A toy car needs an upright right-hand side that holds up a small wing, a solar panel and a nose plate, and lets a child see the 6.4 mm drive pulley behind it. Take the lower edge above the rear axle as datum, with x forward and y up. Below lies a 3 mm deck with mortises 12 x 3 mm at x = 25.5 and 78. The 3 mm wing has a 6 x 3 mm mortise; its underside passes through (8.7, 33.1) and rises 3 degrees forward. The panel's line starts at (22, 27.9) and falls 17 degrees forward, and 82.8 mm down it sits the 3 mm nose plate, with a 10 x 3 mm mortise. The pulley's centre is at (9, 13.5). A leaning hand puts 50 N on the slope, and the wing up to 45 N down or 24 N up. Yearly need: 30,000, all pressed together by children.

The mortises are 3 mm wide, so the side is cut by laser from 3 mm plywood, and its outline simply follows the neighbours' lines.

Four tenons join it to the deck, wing and nose plate. Each is 0.1 mm short at both ends, and a rounded node there bites 0.1 mm into the mortise, so the fit depends less on the laser's kerf. A 0.5 mm chamfer helps a child to find the hole. The two upper tenons are 2.6 mm high and end just below the outer faces of the wing and nose plate.

The wing rests on a flat 16 mm long. Less the tenon, 10 mm of it bears, and 45 N gives about 1.5 MPa.

The window is 20 mm wide and 15 mm high with round ends, centred at (9.3, 15.5), so the pulley shows in it. It leaves 8 mm of wood below and nearly 5 mm behind, which keeps the frame closed round the opening.

The part in CadQuery (millimetres):

```python
"""Window side."""

import math
import cadquery as cq

PLY = 3
TENON_PLAY = 0.1  # at each end of a tenon; a mortise is as wide as the sheet is thick
NODE_R, NODE_BITE = 0.5, 0.1  # a crush node on each end holds a tenon, and a thumb presses it home with 20 to 45 N
LEAD_IN = 0.5  # chamfer on a tenon's end
TENON_H = 2.6  # just short of the upper face of wing and nose plate
NIB_W, NIB_H = 0.5, 0.15  # what is left of a bridge that held a plate in the kit's sheet
SIDE_REAR = -5.5
SIDE_FRONT = 108
SIDE_BACK_H = 24  # the back leans forward above this
FOOT_X, FOOT_L = (25.5, 78), 12
SLOPE, SLOPE_TOP = 17, (22, 27.9)
WINDOW_D, WINDOW_H, WINDOW_AT = 20, 15, (9.3, 15.5)
FEET = [(x, FOOT_L) for x in FOOT_X]  # middle and length of each tenon in the deck
WING_AT, WING_TILT = (8.7, 33.1), 3
WING_SEAT = 8
WING_TENON = 6
NOSE_AT = 82.8  # down the slope
NOSE_TENON = 10
WING_PLACE = cq.Location((*WING_AT, 0), (0, 0, 1), WING_TILT)
SLOPE_PLACE = cq.Location((*SLOPE_TOP, 0), (0, 0, 1), -SLOPE)


def nib():
    """Stands across an edge that runs along x."""
    return cq.Workplane("XY").rect(NIB_W, 2 * NIB_H).extrude(PLY).val()


def tenon(length, height, taper=(LEAD_IN, LEAD_IN)):
    """Stands on y = 0, for a mortise of that length. taper: how far each end draws in at the tip, and over what height."""
    half = length / 2 - TENON_PLAY
    edge = [(half, 0), (half, height - taper[1]), (half - taper[0], height)]
    nodes = (
        cq.Workplane("XY", origin=(0, PLY / 2, 0))
        .rarray(length + 2 * (NODE_BITE - NODE_R), 1, 2, 1)
        .circle(NODE_R)
        .extrude(PLY)
    )
    return (
        cq.Workplane("XY")
        .polyline(edge + [(-x, y) for x, y in reversed(edge)])
        .close()
        .extrude(PLY)
        .union(nodes)
        .val()
    )


def side_blank(rear, feet):
    """The wedge that both sides share, with its four tenons."""
    tip_height = SLOPE_TOP[1] - (SIDE_FRONT - SLOPE_TOP[0]) * math.tan(math.radians(SLOPE))
    seat_front, seat_back = [
        (WING_PLACE * cq.Location((way * WING_SEAT, 0, 0))).toTuple()[0][:2] for way in (1, -1)
    ]
    blank = (
        cq.Workplane("XY")
        .polyline([(rear, 0), (SIDE_FRONT, 0), (SIDE_FRONT, tip_height), SLOPE_TOP, seat_front, seat_back,
                   (rear, SIDE_BACK_H)])
        .close()
        .extrude(PLY)
        .union(tenon(WING_TENON, TENON_H).moved(WING_PLACE))
        .union(tenon(NOSE_TENON, TENON_H).moved(SLOPE_PLACE * cq.Location((NOSE_AT, 0, 0))))
        .union(nib().moved(WING_PLACE * cq.Location((0, TENON_H, 0))))
    )
    for x, length in feet:
        blank = (
            blank
            .union(tenon(length, PLY).moved(cq.Location((x, 0, 0), (0, 0, 1), 180)))
            .union(nib().moved(cq.Location((x, -PLY, 0))))
        )
    return blank


window = (
    cq.Workplane("XY", origin=(*WINDOW_AT, 0))
    .circle(WINDOW_D / 2)
    .extrude(PLY)
    .intersect(
        cq.Workplane("XY", origin=(*WINDOW_AT, 0))
        .box(2 * WINDOW_D, WINDOW_H, PLY, centered=(True, True, False))
    )
)
side = side_blank(SIDE_REAR, FEET).cut(window)

result = side
```
